A controller needs to know when a turning crank nears its two end positions, half a turn apart. This piece interrupts a light barrier to tell it. It sits on an upright 9.95 mm shaft with a flat 4 mm from the axis and 8 mm high; take the flat's lower end as zero height.

The barrier's slot is 5 mm wide, centred 17 mm from the shaft's axis, open downward at 11 mm and closed at 21 mm. The barrier's body covers radii from 10.5 to 23.5 mm. At one end position the flat faces the barrier within 4°, at the other it faces away, and the signal must change shortly before each. The shaft turns clockwise, seen from above, at up to 110 rpm in a dry space; the flag only carries itself, but its angle mustn't slip. 200 a year.

Half a turn between two signals means a vane that covers 180°, so each of its edges marks one end. I print it in PA12 powder: the load is nil, and hub, web and thin curved vane come out as one piece without a tool.

The vane is 2 mm thick, at radii from 16 to 18 mm, with 1.5 mm of air on each side in the slot. It rises to 19 mm, 2 mm below the slot's roof. The web under it and the hub both end at 10 mm, 1 mm below the barrier's body.

Its edges lie on a line 10° off the flat's normal, turned clockwise from it, so that they run ahead of the flat. Even with the 4° tolerance, a signal comes at least 6° before the end position. On a shaft that turns the other way it would come too late.

The hub is 23 mm across with a 10.3 mm bore. A 4 mm hole at a height of 4.5 mm takes a brass M3 insert, and a set screw in it presses on the shaft's flat, which fixes the angle better than friction on plastic threads would.

CAD program (CadQuery, mm):

```python
"""Home flag."""

import cadquery as cq

flag_r = 17
flag_lead = 10

flag_hub, flag_bore, flag_screw_z, flag_insert = 23, 10.3, 4.5, (4, 4)

vane = (
    cq.Workplane("XZ")
    .polyline([(8, 7), (flag_r + 1, 7), (flag_r + 1, 19), (flag_r - 1, 19), (flag_r - 1, 10), (8, 10)])
    .close()
    .revolve(180, (0, 0, 0), (0, 1, 0))
    .rotate((0, 0, 0), (0, 0, 1), -flag_lead)
)

# for the set screw's brass insert
screw_hole = cq.Workplane("YZ").center(0, flag_screw_z).circle(flag_insert[0] / 2).extrude(flag_hub)

flag = (
    cq.Workplane("XY")
    .circle(flag_hub / 2)
    .extrude(10)
    .union(vane)
    .faces("<Z")
    .workplane(origin=(0, 0, 0))
    .hole(flag_bore)
    .cut(screw_hole)
)

result = flag
```
